Each drone leg is locked down by a knee joint, and a pair of these cranks forms its upper half. One part number should serve both positions, so 2000 a year.

Datum: the crank's axis, a fixed pin 4.95 in diameter and 2.8 long. The knee is 24 mm away, where an M3 shoulder screw clamps the crank to a rod. With the aircraft standing, each crank carries 110 N along that line.

A servo turns one crank of the pair through a pin head 5.5 across, at radius 14 on the line to the knee. The servo's shaft must not carry any of the leg's load.

With the leg down, the knee points inboard and 48° below level. A sprung ball, 3.5 in diameter and pushing with 7 to 14 N, presses from straight above. Its tip stands out to a radius of 10.2 when free. It must hold the crank against 59 N mm. The crank turns 144°.

The load runs along the crank, so a flat plate will carry it. It is laser cut from 2.5 mm 6061-T6 aluminium, with the holes finished in a jig. The 2.8 mm pin is 0.3 mm longer than that, so the hole can bear over its whole depth.

The servo's pin works in a radial slot 5.6 mm wide and 6.8 mm long. It can push the crank round but cannot take load along it, so the servo's shaft stays free of the leg. The arm is 10 mm wide, which leaves 2.2 mm on each side of the slot. That is 11 mm², and 110 / 11 = 10 MPa.

The hub has a radius of 11 mm, with a 90° notch for the ball 138° round from the line to the knee. In the notch the ball is pressed back by 0.1 mm, so there is no slack. On a 45° flank the weakest spring gives 7 N × 12 mm = 84 N mm, above the 59 needed. The notch and slot do no harm on the crank that doesn't use them.

CAD program (build123d, mm):

```python
"""Idler crank. The origin is at the knee; the crank's axis, the datum, is at x = 24. The horn's pin drives it by a radial slot. With the leg down, the plunger's ball lies in the notch of its hub."""

import math
from build123d import *

CRANK = 24
STRUT_ANGLE = 53
PAST_CENTRE = 5
CRANK_T = 2.5
CRANK_W = 10
CRANK_HUB_R = 11
PLUNGER_BALL = 3.5
PLUNGER_STROKE = 1
PLUNGER_GAP = 0.2
PLUNGER_PRESS = 0.1
HORN_R = 14
DRIVE_SLOT = 5.6
CUT = Mode.SUBTRACT
IDLER_HOLES = [(0, 3.2), (CRANK, 5)]

apex = CRANK_HUB_R + PLUNGER_GAP + PLUNGER_PRESS - PLUNGER_STROKE - (math.sqrt(2) - 1) * PLUNGER_BALL / 2
with BuildPart() as crank:
    with BuildSketch():
        with Locations((CRANK / 2, 0)):
            SlotCenterToCenter(CRANK, CRANK_W)
        with Locations((CRANK, 0)):
            Circle(CRANK_HUB_R)
            with PolarLocations(apex, 1, 90 - STRUT_ANGLE + PAST_CENTRE):
                Polygon((0.4, 0.4), (0.4, -0.4), (3, -3), (3, 3), align=None, mode=CUT)
        with Locations((CRANK - HORN_R, 0)):
            SlotCenterToCenter(1.2, DRIVE_SLOT, mode=CUT)
        for x, diameter in IDLER_HOLES:
            with Locations((x, 0)):
                Circle(diameter / 2, mode=CUT)
    extrude(amount=CRANK_T)

result = crank.part
```
